- Leads 12 W from the transistors of a robot joint's drive board into the aluminium carrier below.
- Datum: the joint's axis on the carrier's face; z up to the board.
- Board: underside at z = 8. The transistors lie within x = ±22.5, y = 17 to 27.5 mm. An insulating pad, 1.5 mm thick and 6 W/m K, goes under them and works best squeezed to 1.2.
- An encoder ring of 21 mm radius turns on the axis, from z = 1.5 to 6.5.
- Its read head, 27 mm in radius, stands 1 mm above the carrier.
- The carrier has two M3 threads at 38.5 mm radius, 27° either side of the y axis. Beyond y = 27.5 the board needs at least 3 mm of air below it.
- The pad may cost 10 K at most.
- 900 a year; closed housing, no fan.

Two heights decide the shape: high under the transistors, low where the screws are.

The land is 6.8 mm high, which squeezes the pad to 1.2 mm under the board. It covers about 375 mm², so the pad costs 0.0012 / (6 x 0.000375) = 0.53 K/W, or 6 K at 12 W.

Beyond y = 27.5 mm the block drops to a 4.5 mm foot. That leaves 3.5 mm of air under the board and enough depth for countersunk M3 heads. The foot runs to y = 39 and spreads the heat into the carrier.

An arc of 22 mm radius passes the turning ring with 1 mm to spare. Underneath, a relief of 27.5 mm radius and 1.5 mm depth clears the read head by 0.5 both ways. Without it the block would stand on the head and not on the carrier.

I mill it from 6061 flat bar in two clampings, since it has steps on both faces.

The model, in CadQuery:

```python
"""Heat bridge. Its land lies under the six transistors and their vias, its foot on the carrier. Bridge and carrier are bedded in thermal paste.

From board to housing is about 1.5 K/W: the 12 W of J1 and J2 at rated torque keep the board 18 K over the housing."""

import cadquery as cq

GAP = 0.5  # between two links that turn on each other
CLEAR = {2.5: 2.9, 3: 3.4, 4: 4.5, 5: 5.5, 6: 6.6, 8: 9.0}
SINK = 2.24  # ISO 10642 head over its thread

POSTS = 38.5  # radius of the four standoffs
TRACK = 21  # radius of the output encoder's ring
HEAD = TRACK + 6  # radius of the read head
HEAT_WIDTH, HEAT_LAND, HEAT_END, HEAT_FOOT, HEAT_SPREAD = 45, (17, 27.5), 39, 4.5, 27  # the heat bridge; y of its land and its end; degrees to its screws
HEAT_GAP = 1.2
READER_THICK = 2
HEAD_RECESS = 1
STANDOFF = 8  # under the board

HEAT_HEIGHT, HEAT_RELIEF = STANDOFF - HEAT_GAP, (HEAD + GAP, READER_THICK - HEAD_RECESS + GAP)  # its relief over the read head: radius, depth


def heat_outline(end):
    """Up to y = end, clear of the output encoder's ring."""
    return (
        cq.Workplane("XY", origin=(0, HEAT_LAND[0], 0))
        .box(HEAT_WIDTH, end - HEAT_LAND[0], HEAT_HEIGHT, centered=(True, False, False))
        .edges("|Z").fillet(2)
        .cut(cq.Workplane("XY").circle(TRACK + 1).extrude(HEAT_HEIGHT))
    )


step = cq.Workplane("XY", origin=(0, HEAT_LAND[1], HEAT_FOOT)).box(
    HEAT_WIDTH, HEAT_END, HEAT_HEIGHT, centered=(True, False, False)
)
relief = cq.Workplane("XY").circle(HEAT_RELIEF[0]).extrude(HEAT_RELIEF[1])

bridge = (
    heat_outline(HEAT_END)
    .cut(step)
    .cut(relief)
    .copyWorkplane(cq.Workplane("XY", origin=(0, 0, HEAT_FOOT)))
    .polarArray(POSTS, 90 - HEAT_SPREAD, 2 * HEAT_SPREAD, 2)
    .cskHole(CLEAR[3], SINK * 3, 90)
)

result = bridge
```
